Robot finger joints turn on a loose shaft that must not wander out sideways. Design what closes each end of it.

Measured from the middle of the joint, the shaft ends at 7.7 mm. It is 3.96 mm across with a 0.3 mm chamfer and has an M2.5 thread in each end. The fork that turns round it ends at 7.6 mm, flush with the flange of a bronze bush 7.2 mm across. The fork must stay free to turn. A finger cover passes at 9.53 mm.

Side pushes on the fingertip load the part with some 10 N along the shaft, with knocks above that. It is in plain view on some joints, gets wiped with cleaner, and comes off whenever a joint is serviced. One hundred and sixty a year.

There is 1.83 mm between the shaft's end and the cover. The loose shaft can slide 0.1 mm before the far cap stops it, so 1.73 mm has to hold the closure and its screw. A countersunk M2.5 screw in a round cap does it: the cap is 1.7 mm thick and the head lies flush in it. That clears the cover by 0.03 mm at the least, so the cap must not come out thicker.

The countersink is 5.6 mm across and 1.45 mm deep, which leaves a 0.25 mm land round the 2.7 mm hole. That is thin, and the screw squeezes it far harder than the 10 N does. Tightened to 0.3 N m, the screw pulls with some 600 N, and the cap bears on the flat of the shaft's end, a ring from 2.7 to 3.36 mm across, or 3.1 mm². That is 190 MPa, which cold-drawn 303 bears.

The cap is 7.5 mm across, so it overlaps the bush's flange and stops the shaft from sliding out through the fork. It rests on the shaft's end and not on the fork, and so leaves the fork 0.1 mm of play.

It is turned from 303 bar, which cuts cleanly and stays bright without a coating. The outer edge has a 0.2 mm chamfer.

The part in build123d (millimetres):

```python
"""Pivot cap. z = 0 is its face on the shaft's end, 7.7 mm from the middle of the joint, and z points outward."""

from build123d import *

CAP_D = 7.5
CAP_THICK = 1.7
CLEAR = {2: 2.2, 2.5: 2.7, 3: 3.4, 6: 6.6}


def outline(corners, plane=Plane.XY):
    """A sketch through corners (u, v), or (u, v, radius) where a corner is rounded."""
    with BuildSketch(plane) as sketch:
        with BuildLine():
            Polyline([c[:2] for c in corners], close=True)
        make_face()
        for corner in corners:
            if len(corner) == 3:
                fillet(sketch.vertices().sort_by_distance((*corner[:2], 0))[0], corner[2])
    return sketch.sketch


def turned(corners):
    """A piece of revolution about z through corners (radius, z)."""
    with BuildPart() as piece:
        revolve(outline(corners, Plane.XZ), Axis.Z)
    return piece.part


CAP_SINK = 2.24 * 2.5

hole, sink, r = CLEAR[2.5] / 2, CAP_SINK / 2, CAP_D / 2

result = turned([(hole, 0), (r, 0), (r, CAP_THICK - 0.2), (r - 0.2, CAP_THICK), (sink, CAP_THICK), (hole, CAP_THICK - sink + hole)])
```
